- Ties the upper ends of a folding propeller's two blade pins together. Datum: rotor axis, on the bridge's underside.
- Pins: 6 mm dowels at x ±32, standing 2.5 mm above the datum. They are pressed into the hub from 12 to 17.5 mm below it, and must not creep upward.
- Hub towers: tops at the datum, 10 mm wide, with M3 threads 9 mm deep at x ±18.5. M3 x 12 screws are given.
- Blades: roots 20 mm wide swing 93° each way under the bridge, on 16 mm washers.
- Load at 6,000 rpm: each blade pulls 1,750 N outward, 5.5 mm below the datum. It also lifts with 60 N, and a spring adds 60 N.
- Outdoors, wet; removed at every blade change.
- Yearly need: 6,000.

Each pin is held in the hub and here. By levers about the hub's hole, the bridge takes 1,750 x 9.25 / 16 = 1.0 kN, and the two blades pull it like a tie bar. Pin fits and balance matter at 6,000 rpm, so it is milled from 6061-T6 bar.

The beam is 10 mm wide and 4 thick. At the screw holes, low cheeks 2 mm thick widen it. There the pull gives about 28 MPa. Lift and spring bend it with 120 N x 13.5 mm, which adds some 80 MPa, against 240 yield. The blades' flapping moment comes on top and is left to a test.

The round ends are 19 mm across, so they cover the 16 mm washers in every blade position. The pin pockets are 6.04 mm wide and 2.7 deep: blind, so a pin can rise only 0.2 mm. The 4 mm thickness leaves 8 mm of each screw in the tower. The top edges are chamfered by 0.8 mm, and anodising protects the whole.

CAD program (build123d, mm):

```python
"""Prop bridge."""

from build123d import *

M3_CLEAR = 3.4
HUB_BEAM = 10
BRIDGE_SCREW = 18.5
BLADE_PIVOT = 32
BRIDGE_BLEND = 6
BRIDGE_T, BRIDGE_END, BRIDGE_EDGE = 4, 19, 0.8
CHEEK_W, CHEEK_X, CHEEK_T = 17, 22, 2  # a lower shelf beside each neck of the bridge
BRIDGE_POCKET, POCKET_DEPTH = 6.04, 2.7
BASE = (Align.CENTER, Align.CENTER, Align.MIN)


def dumbbell(end_d, waist, blend):
    """Two round ends on the blade pivots, joined by a beam."""
    with BuildSketch() as outline:
        Rectangle(2 * BLADE_PIVOT, waist)
        with Locations((BLADE_PIVOT, 0), (-BLADE_PIVOT, 0)):
            Circle(end_d / 2)
        fillet([v for v in outline.vertices() if abs(abs(v.Y) - waist / 2) < 0.01], blend)
    return outline.sketch


def bridge_outline():
    with BuildSketch() as outline:
        Rectangle(2 * BLADE_PIVOT, HUB_BEAM)
        with PolarLocations((CHEEK_X + BLADE_PIVOT) / 2, 2):
            SlotCenterToCenter(BLADE_PIVOT - CHEEK_X, CHEEK_W)
        with PolarLocations(BLADE_PIVOT, 2):
            Circle(BRIDGE_END / 2)
        fillet([v for v in outline.vertices() if abs(abs(v.Y) - HUB_BEAM / 2) < 0.01 or (abs(abs(v.Y) - CHEEK_W / 2) < 0.01 and abs(v.X) > CHEEK_X + 1)], BRIDGE_BLEND)
    return outline.sketch


with BuildPart() as bridge:
    extrude(dumbbell(BRIDGE_END, HUB_BEAM, BRIDGE_BLEND), amount=BRIDGE_T)
    chamfer(bridge.faces().sort_by(Axis.Z)[-1].edges(), BRIDGE_EDGE)
    extrude(bridge_outline(), amount=CHEEK_T)
    with Locations((BLADE_PIVOT, 0), (-BLADE_PIVOT, 0)):
        Cylinder(BRIDGE_POCKET / 2, POCKET_DEPTH, align=BASE, mode=Mode.SUBTRACT)
    with Locations((BRIDGE_SCREW, 0), (-BRIDGE_SCREW, 0)):
        Cylinder(M3_CLEAR / 2, BRIDGE_T, align=BASE, mode=Mode.SUBTRACT)

result = bridge.part
```
